The arm of a robot pivots between two upright cheek plates. This part ties the left cheek to an aluminium rail on the deck.

The datum is the middle line of the rail's top face, straight below the pivot; x runs rearward, y outboard, z up, in mm.
- The rail is 40 wide, with an 8 mm slot along its middle line for M6 slot nuts.
- The cheek is 5 thick. Its outer face stands at y 11 and its lower edge at z 6.
- The cheek has countersunk M6 holes at x −1, z 31 and x 24, z 17. Their screws come from the arm's side, where no nut or head may stand out.
- The pivot is at z 96. It pushes the cheek with 1,060 N rearward and 560 N upward.

It is used outdoors, in rain. 100 a year.

The load tries to tip the cheek over backward, so the bracket needs length along the rail and a stiff upright. It is milled from a 6061 block as one L.

The foot is 64 mm long and 6 mm thick, which just fills the gap under the cheek, and reaches 10 mm inboard of the slot's middle line, so that it carries both the cheek and the heads of its own screws. Three M6 holes at x −4, 19 and 42 lie over the slot. Tipping about the rear edge gives 131 N m, and the front screw takes about 1.7 kN of it.

The upright is 9 mm thick, outside the cheek, and has the threads for the cheek's screws, so nothing stands out toward the arm. The pivot's moment about the two screws is 83 N m over 29 mm; with the direct push, one of them takes 3.4 kN.

The upright is 43 mm high at the front and slopes to 12 mm at the heel, where there is no screw to carry. It is powder coated, with the threads masked.

CAD program (FreeCAD, mm):

```python
"""Shoulder bracket left. The origin is the brief's datum, but outboard is -y here."""

import FreeCAD as App
import Part
from FreeCAD import Vector

CLEAR = {3: 3.4, 4: 4.5, 5: 5.5, 6: 6.6, 8: 9}
DECK_Z = 300
RAIL = 40
LONG_RAIL_Y = 50
SHOULDER = (240, 436)
BOOM_INSIDE = 86
SIDE_T = 6
BOOM_Y = BOOM_INSIDE / 2 + SIDE_T
BUSH_FLANGE = 1
CHEEK_Y, CHEEK_T = BOOM_Y + BUSH_FLANGE + SIDE_T, 5
BRACKET_X, BRACKET_PEAK, BRACKET_HEEL, BRACKET_FOOT, BRACKET_T = (228, 292), 43, 12, 6, 9
BRACKET_BOLT_X, CHEEK_BOLTS = (236, 259, 282), [(239, 371), (264, 357)]
Y = Vector(0, 1, 0)
Z = Vector(0, 0, 1)


def holes(shape, points, way, d, depth):
    """Round holes that start at the points and run along way."""
    return shape.cut([Part.makeCylinder(d / 2, depth, Vector(*p), way) for p in points])


def plate(points, y, thickness):
    """A plate along +y through corners (x, z), or (x, z, radius) where a corner is rounded."""
    corners = [Vector(p[0], y, p[1]) for p in points]
    solid = Part.Face(Part.makePolygon(corners + corners[:1])).extrude(Y * thickness)
    for x, z, radius in [p for p in points if len(p) == 3]:
        middle = Vector(x, y + thickness / 2, z)
        edges = [e for e in solid.Edges if e.CenterOfMass.distanceToPoint(middle) < 0.001]
        solid = solid.makeFillet(radius, edges)
    return solid


def make_shoulder_bracket_right():
    """Stands on the rail's middle line; its foot reaches in under the cheek."""
    x0, x1 = (x - SHOULDER[0] for x in BRACKET_X)
    inside = CHEEK_Y + CHEEK_T - LONG_RAIL_Y
    side = [(x0, 0), (x1, 0), (x1, BRACKET_HEEL, 4), (x0 + 16, BRACKET_PEAK, 8), (x0, BRACKET_PEAK, 8)]
    bracket = plate(side, inside, BRACKET_T)
    foot = Part.makeBox(x1 - x0, inside + 10, BRACKET_FOOT, Vector(x0, -10, 0))
    bracket = bracket.fuse(foot).removeSplitter()
    bracket = holes(bracket, [(x - SHOULDER[0], 0, 0) for x in BRACKET_BOLT_X], Z, CLEAR[6], BRACKET_FOOT)
    bracket = holes(bracket, [(x - SHOULDER[0], inside, z - DECK_Z - RAIL) for x, z in CHEEK_BOLTS], Y, 6, BRACKET_T)
    return bracket


def make_shoulder_bracket_left():
    return make_shoulder_bracket_right().mirror(Vector(0, 0, 0), Y)


result = make_shoulder_bracket_left()
Part.show(result)
```
